- Seal on the handle of a centrifuge rotor. It covers one of four holes through which a key reaches the handle's screws, and shows whether anyone has been at them. All four screws must come out to free the handle.
- Surface: flat ring of steel, from a 22.2 mm well in the middle out to the 54 mm rim, which has a 0.5 mm chamfer.
- Hole: 4.5 mm, centred 16.5 mm from the axis.
- A thumb button slides in the well, and fingers grip the rim. Neither may catch the seal.
- Washed, wiped with ethanol, steamed at 121 °C.
- 3,000 a year.

Sealing one screw is enough, since the handle can't come off with a single screw untouched.

I use self-adhesive tamper-evident film, a stock polyester 0.05 mm thick. When it is peeled, it leaves part of its layer on the steel as a pattern, so it can't be put back without a trace. The film keeps its shape at 121 °C; whether film, pattern layer and glue last through repeated steaming and ethanol, and whether the pattern still comes off on the steel afterwards, has to be tested.

In plain polycarbonate film, 0.2 mm thick, the seal wouldn't do its main job: it could be lifted and put back without a trace. Such a strip carries about 60 MPa × 6.5 mm × 0.2 mm = 78 N, and some 10 N peels it, so it comes off whole.

But the film guards only the way through the hole. The screw heads are also open from the side, with 25 mm between them and the disc, and the short leg of a common 3 mm hex key is only 20 mm long. So all four screws can be undone from under the disc with the seal untouched. The screw below the seal therefore also gets a drop of brittle sealing lacquer across its head and the steel beside it, which cracks when the screw turns. The drop is put on from the side once the screw is tight, and can be seen from there. Whether the lacquer lasts through steaming and ethanol has to be tested too.

The outline is a plain strip, cut on a steel-rule die. It is 6.5 mm wide, which leaves 1 mm of glued film on each side of the hole, and most of its hold comes from its length of about 15 mm. Its inner edge stays about 0.5 mm outside the well, and its outer corners end where the rim's chamfer starts, so neither button nor fingers push against an edge. All corners are rounded to R0.5, because a sharp corner peels first.

The model, in CadQuery, is the strip of film alone, as the drop of lacquer has no set shape.

```python
"""Label."""

from math import radians, sin
import cadquery as cq

HANDLE_SCREW_R = 16.5
DISC_D = 54
WELL_D = 22.2
CHAMFER = 0.5
LABEL_W, LABEL_T, LABEL_R, LABEL_ANGLE = 6.5, 0.05, 0.5, 150  # tamper-evident polyester film


def label_corners():
    """A strip across one key hole, from the button to the rim of the disc."""
    aside = HANDLE_SCREW_R * sin(radians(135 - LABEL_ANGLE))
    near, far = aside - LABEL_W / 2, aside + LABEL_W / 2
    inner, outer = WELL_D / 2 + 1, DISC_D / 2 - CHAMFER
    return [((r * r - y * y) ** 0.5, y) for r, y in ((inner, near), (outer, near), (outer, far), (inner, far))]


label = (
    cq.Workplane("XY")
    .polyline(label_corners())
    .close()
    .extrude(LABEL_T)
    .edges("|Z")
    .fillet(LABEL_R)
)

result = label
```
